The measuring head of a bench instrument rests on two upright aluminium cheeks that stand out from the cabinet. Below the head they need a link that keeps them parallel.

Datum: the cabinet face for x, the underside of the head for z. The cheeks are 10 mm thick with 52 mm between their inner faces. Each has a 3.4 mm hole at x 12, z −18, the two in line. A beaker's rim passes at x 38, and hands reach in beneath, so nothing sharp. The worst case is a sideways knock of 20 N on the head; assume that all of it goes through your part, as push or pull. Acid mist rises from the beaker. We need 200 a year, one in each instrument.

This is a spacer that must also pull, so I make it a plain round bar with a thread in each end. It is turned from 6061, 10 mm in diameter and 52 long. The length sets the cheeks' distance, and the faced ends set them square.

At 10 mm the ends bear well outside the 3.4 mm holes, and 3.5 mm of wall remain round an M3 thread. The threads are 8 mm deep. An M3 × 16 screw through a 10 mm cheek uses 6 of them, two diameters, far more than 20 N ask.

At x 12 the bar ends at x 17, 21 mm short of the beaker's rim. Both ends have a 0.5 mm chamfer, and the bar is anodised against the mist, with the threads masked.

The part in build123d (millimetres):

```python
"""Tie bar. Its origin is the middle of one end, and z runs along the bar; in the instrument it lies level, from cheek to cheek."""

from build123d import *

UP = (0, 0, 1)
DOWN = (0, 0, -1)
STANDING = (Align.CENTER, Align.CENTER, Align.MIN)
HANGING = (Align.CENTER, Align.CENTER, Align.MAX)


def at(point, normal=UP):
    """A place on a face, with z pointing out of it."""
    return Plane(origin=point, z_dir=normal).location


PITCH = {3: 0.5, 4: 0.7, 5: 0.8, 6: 1, 8: 1.25}
LEAD_IN = 0.5
CHEEK_T = 10
CHEEK_Y = (8, 70)
TIE_D = 10
TIE_THREAD = 8


def on_top(points, z):
    return [Pos(*point, z) for point in points]


def underneath(points, z=0):
    return [at((*point, z), DOWN) for point in points]


def bore(places, d, depth, lead=LEAD_IN):
    """Holes of a depth, with a lead-in chamfer."""
    with Locations(*places):
        Cylinder(d / 2, depth, align=HANGING, mode=Mode.SUBTRACT)
        if lead:
            Cone(d / 2 - lead, d / 2 + lead, 2 * lead, align=HANGING, mode=Mode.SUBTRACT)


def tap(places, size, depth):
    """Blind threads, drilled three pitches deeper."""
    bore(places, size, depth, 0)
    bore(places, round(size - PITCH[size], 1), depth + 3 * PITCH[size], 0)


length = CHEEK_Y[1] - CHEEK_Y[0] - CHEEK_T
with BuildPart() as bar:
    Cylinder(TIE_D / 2, length, align=STANDING)
    chamfer(bar.edges().filter_by(GeomType.CIRCLE), LEAD_IN)
    tap([*underneath([(0, 0)]), *on_top([(0, 0)], length)], 3, TIE_THREAD)

result = bar.part
```
